Three microphone capsules must be held back to back in a triangle, at the right height behind a grille.

Datum: the microphone's axis, with z = 0 on the floor you stand on. That floor has a D-shaped socket, 4.1 mm radius with its flat 3.1 mm out toward 0°, 2 mm deep. A 2.9 mm tapping screw comes up through its middle and reaches z = 7.5.

Each capsule comes in a rubber seat with a groove 16.3 mm across and 1.7 mm wide between 18.2 mm flanges. The grooves are centred at z = 36.5, 9.5 mm from the axis, facing outward at 0°, 120° and 240°. Seats are pushed in from above by hand. Three thin leads run down from the capsules' backs.

Three screws in the floor, 17 mm out at 60°, 180° and 300°, with 5 mm heads, are tightened from above after your part is in. The surrounding wall is 20.2 mm from the axis. Loads are a few grams. 300,000 a year.

With so little load this can be one light ABS moulding: a post, a platform and three upright forks.

The post is D-shaped, 4 mm radius with a flat at 3 mm, so it drops into the socket one way only. A tapered hole of about 2.3 mm, 9 mm deep, takes the screw's 7.5 mm. A second core from the top hollows out the rest and keeps the walls even.

The platform is 2 mm thick at z = 22.5. Its edges are notched by 8 mm circles above the floor screws, so a driver goes straight down past it. A 3.2 mm hole lets the leads through.

Each fork is a plate, 2 mm thick at the platform. Draft thins it to 1.87 mm at the foot of the opening and 1.71 mm at its centre, so it squeezes the 1.7 mm groove only in the lower half. Its round opening is 16 mm, which squeezes the 16.3 mm rubber by 0.15 mm a side, so the seat can't rattle, and the mouth above narrows to 15.6 mm: the rubber pushes past and is held. The mouth flares at the top to guide it in. All forks open upward, along the mould's pull, but each mouth is 0.2 mm a side narrower than the opening below it. That is an undercut, and the steel outside the prongs leaves them no room to spring over a core, so three slides, drawn outward, must form the openings.

CAD program (CadQuery, mm):

```python
"""Carrier. Its z = 0 lies 49.5 mm below the floor that the brief measures from."""

import math
import cadquery as cq

BODY_R = 27.5
WALL = 2
DECK_SCREWS = [(17 * math.cos(math.radians(a)), 17 * math.sin(math.radians(a))) for a in (60, 180, 300)]
BASKET_Z = 47.5
CAPSULE_Z = 86
CAPSULE_ANGLES = [0, 120, 240]
CARRIER_Z = BASKET_Z + WALL
CARRIER_R = 9.5
PLATFORM_Z = 72
SEAT_D = 16
FOOT_R, FOOT_FLAT, LEAD_R, LEAD_ANGLE = 4, 3, 6.2, 120


def polar(r, angle):
    return (r * math.cos(math.radians(angle)), r * math.sin(math.radians(angle)))


def foot_shape(z, play=0.0):
    r, flat = FOOT_R + play, FOOT_FLAT + play
    y = math.sqrt(r**2 - flat**2)
    return (
        cq.Workplane("XY", origin=(0, 0, z))
        .moveTo(flat, y)
        .threePointArc((-r, 0), (flat, -y))
        .close()
        .val()
    )


# A hollow post with a fork for each capsule's seat
outside, mouth = SEAT_D / 2 + WALL, SEAT_D / 2 - 0.2
holder = (
    cq.Workplane("XY", origin=(CARRIER_R, 0, PLATFORM_Z))
    .rect(WALL, 2 * outside + 0.4)
    .extrude(CAPSULE_Z + 5 - PLATFORM_Z, taper=0.6)
)
seat = cq.Workplane("YZ", origin=(0, 0, CAPSULE_Z))
holder = holder.cut(seat.circle(SEAT_D / 2).extrude(BODY_R)).cut(
    seat.polyline(
        [(-mouth, 0), (mouth, 0), (mouth, 2.2), (mouth + 0.8, 5), (-mouth - 0.8, 5), (-mouth, 2.2)]
    )
    .close()
    .extrude(BODY_R)
)

flare = (PLATFORM_Z - CARRIER_Z) * math.tan(math.radians(0.6))
foot = cq.Solid.makeLoft([foot_shape(CARRIER_Z), foot_shape(PLATFORM_Z, flare)], True)

corner_x, corner_y = CARRIER_R + WALL / 2, outside + 0.2
corner_r = math.hypot(corner_x, corner_y)
corner_angle = math.degrees(math.atan2(corner_y, corner_x))
platform = (
    cq.Workplane("XY", origin=(0, 0, PLATFORM_Z))
    .polyline([polar(corner_r, a + s * corner_angle) for a in CAPSULE_ANGLES for s in (-1, 1)])
    .close()
    .extrude(-WALL, taper=0.6)
    .pushPoints(DECK_SCREWS)
    .hole(2 * 4, WALL)  # for the screwdriver
    .pushPoints([polar(LEAD_R, LEAD_ANGLE)])
    .hole(2 * 1.6, WALL)  # for the capsules' leads
)

carrier = cq.Workplane(obj=foot).union(platform)
for a in CAPSULE_ANGLES:
    carrier = carrier.union(holder.rotate((0, 0, 0), (0, 0, 1), a))

bore_depth = PLATFORM_Z - CARRIER_Z - 11
carrier = carrier.cut(
    cq.Workplane(obj=cq.Solid.makeCone(2, 2.2, bore_depth, cq.Vector(-0.4, 0, PLATFORM_Z - bore_depth)))
)
carrier = carrier.cut(cq.Workplane(obj=cq.Solid.makeCone(1.17, 1.08, 9, cq.Vector(0, 0, CARRIER_Z))))

result = carrier
```
